This deck sits halfway up the tower of a desktop balancing robot, with a battery below it and the main circuit board above. All positions are from its centre; x runs left to right and +y is the rear.

Corner posts, 4.7 mm across flats, clamp it from both sides with M3 studs at x = ±57.5, y = ±29. Four M3 standoffs at x = ±45, y = ±27 carry the circuit board 10 mm above the deck; its solder tails point down. The standoffs' screws come up from below, and their heads, 6 mm wide and 0.8 mm high, lie over the battery. The battery's top is 3 mm below the deck and lifts 2 mm when it is removed. A 3.5 mm battery lead rises past the right end at x = 63.5. Motor wires, four of 1.2 mm at each of x = ±21, rise centred on y = 31.2 and must stay unpinched in a backward fall.

Such a fall loads each corner post with 37.5 N sideways and 0.75 N m. We need 2,000 a year for dry indoor use.

Live solder tails above and a battery below favour an insulator, so the deck is black acrylic, 3 mm thick and laser-cut. It needs no coating.

The outline is 121 x 64 mm, which leaves 1.2 mm to the battery lead at the right end. Post and standoff holes are 3.2 mm, close round the M3 threads, so that most of each small post end still bears on the plastic. The underside is flat, and the low screw heads leave the battery 3 - 0.8 = 2.2 mm for its 2 mm lift; common M3 pan heads, 2.4 mm high, would block it. Rear notches, 12 mm wide and 3 mm deep, let the motor wires rise inside the edge.

In a fall each stud presses on its hole wall with 37.5 / (3 x 3) = 4 MPa, which is harmless. The rocking moment at the post ends is more severe and needs a drop test.

Two 32 x 11 mm windows, two strap slots and six spare 3.2 mm holes complete the cut.

The model, in CadQuery:

```python
"""Middle deck."""

import cadquery as cq

SIDES = (-1, 1)  # left, right
DECK_L, DECK_W, DECK_T, DECK_R = 121, 64, 3, 3
DECK_HOLE = 3.2
POST_X, POST_Y = 115, 58  # between the corner posts
BOARD_HOLES_X, BOARD_HOLES_Y = 90, 54
STRAP_SLOT_L, STRAP_SLOT_W, STRAP_SLOTS_Y = 24, 3, 54
WINDOW_L, WINDOW_W, WINDOWS_X = 32, 11, 81  # the middle deck's openings
SPARE_HOLES = [(0, -17), (0, 17), (-45, 20), (45, 20), (-45, -20), (45, -20)]
NOTCH_R = 1.5
LEAD_NOTCH_W, LEAD_NOTCH_DEPTH = 12, 3  # so that the deck doesn't pinch the motor leads when the robot falls on its back
XH_X = 21


def corners(length, width):
    return [(x * length / 2, y * width / 2) for x in SIDES for y in SIDES]


def plain_deck():
    """The plain outline with the post holes and two strap slots."""
    return (
        cq.Workplane("XY")
        .box(DECK_L, DECK_W, DECK_T, centered=(True, True, False))
        .edges("|Z")
        .fillet(DECK_R)
        .faces(">Z")
        .workplane(origin=(0, 0, 0))
        .pushPoints(corners(POST_X, POST_Y))
        .hole(DECK_HOLE)
        .pushPoints([(0, y * STRAP_SLOTS_Y / 2) for y in SIDES])
        .slot2D(STRAP_SLOT_L, STRAP_SLOT_W)
        .cutThruAll()
    )


def notched_deck():
    """The same with two notches, which let the motor leads pass at the rear."""
    notches = (
        cq.Workplane("XY")
        .pushPoints([(x * XH_X, DECK_W / 2) for x in SIDES])
        .box(LEAD_NOTCH_W, 2 * LEAD_NOTCH_DEPTH, DECK_T, centered=(True, True, False))
        .edges("|Z")
        .fillet(NOTCH_R)
    )
    return plain_deck().cut(notches)


deck = (
    notched_deck()
    .faces(">Z")
    .workplane(origin=(0, 0, 0))
    .pushPoints(corners(BOARD_HOLES_X, BOARD_HOLES_Y) + SPARE_HOLES)
    .hole(DECK_HOLE)
    .pushPoints([(x * WINDOWS_X / 2, 0) for x in SIDES])
    .slot2D(WINDOW_L, WINDOW_W, 90)
    .cutThruAll()
)

result = deck
```
